We need the clear sliding roof of a balance's draft shield. It runs in two facing rail grooves, each 3.6 mm high and 3.5 mm deep, with their bottoms 172 mm apart. Lengths count from the inner face of the shield's front wall. A grip covers the first 3 mm, the chamber ends at 164.5 mm, its rear wall continues 1 mm below the roof to 200 mm, and a fixed stop stands at 352 mm. Shut, the roof must cover the chamber with a good overlap against draughts; open, it must free at least 130 mm. It should slide with a finger, take a 20 N hand resting on it, and stay clear when wiped with water or 70% ethanol. Build rate: 3,000 a year.

Glass stays clear under years of wiping, where acrylic would scratch and pick up more static. The pane is soda-lime sheet, cut and ground, with no holes to weaken it.

At 3 mm thick it has 0.6 mm of play in the groove's height. It is 171.2 mm wide, which leaves 0.4 mm at each side and 3.1 mm of glass in each groove.

The length settles both end positions. From 3 to 209 mm it overlaps the chamber's end by 44.5 mm, and it can then run back 143 mm to the stop.

A 20 N hand in the middle of the 165 mm span gives a moment of 825 N mm, or 2.7 MPa over the pane's full length. Even if only a quarter of the length carried it, that would be 11 MPa, which glass bears for a short load. The pane weighs 264 g, so even at a friction of 0.3 it slides with about 0.8 N.

The part in build123d (millimetres):

```python
"""Top pane."""

from build123d import *

GLASS = 3
REAR = 352
TRAVEL = 143
CAP_T = 3
TOP_PANE_X = 85.6
ADD = Mode.ADD
CUT = Mode.SUBTRACT


def rect(u0, u1, v0, v1, r=0):
    return [(u0, v0, r), (u1, v0, r), (u1, v1, r), (u0, v1, r)]


def outline(corners, inset=0):
    """A sketch through corners (u, v) or (u, v, radius)."""
    with BuildSketch() as sketch:
        with BuildLine():
            Polyline(*[c[:2] for c in corners], close=True)
        make_face()
        for u, v, r in (c for c in corners if len(c) == 3 and c[2]):
            fillet(sketch.vertices().sort_by_distance((u, v, 0))[0], r)
        if inset:
            offset(amount=-inset, kind=Kind.INTERSECTION)
    return sketch.sketch


def pad(plane, shape, depth, draft=0, mode=ADD):
    """Extrudes corners or a sketch from a plane; the draft narrows it on its way."""
    for face in (outline(shape) if isinstance(shape, list) else shape).faces():
        solid = Solid.extrude(face, (0, 0, depth))
        if draft:
            flanks = solid.faces().filter_by(Plane.XY, reverse=True)
            solid = solid.draft(flanks, Plane.XY, draft if depth > 0 else -draft)
        add(plane * solid, mode=mode)


def bosses(plane, places, d, depth, draft=0, mode=ADD):
    with BuildSketch() as circles:
        with Locations(*places):
            Circle(d / 2)
    pad(plane, circles.sketch, depth, draft, mode)


def holes(plane, places, d, depth, draft=0):
    bosses(plane, places, d, depth, draft, CUT)


TOP_PANE = rect(-TOP_PANE_X, TOP_PANE_X, CAP_T, REAR - TRAVEL)
corners = TOP_PANE
t = GLASS
bores = ()

with BuildPart() as piece:
    pad(Plane.XY, corners, t)
    for places, d in bores:
        holes(Plane.XY, places, d, t)

result = piece.part
```
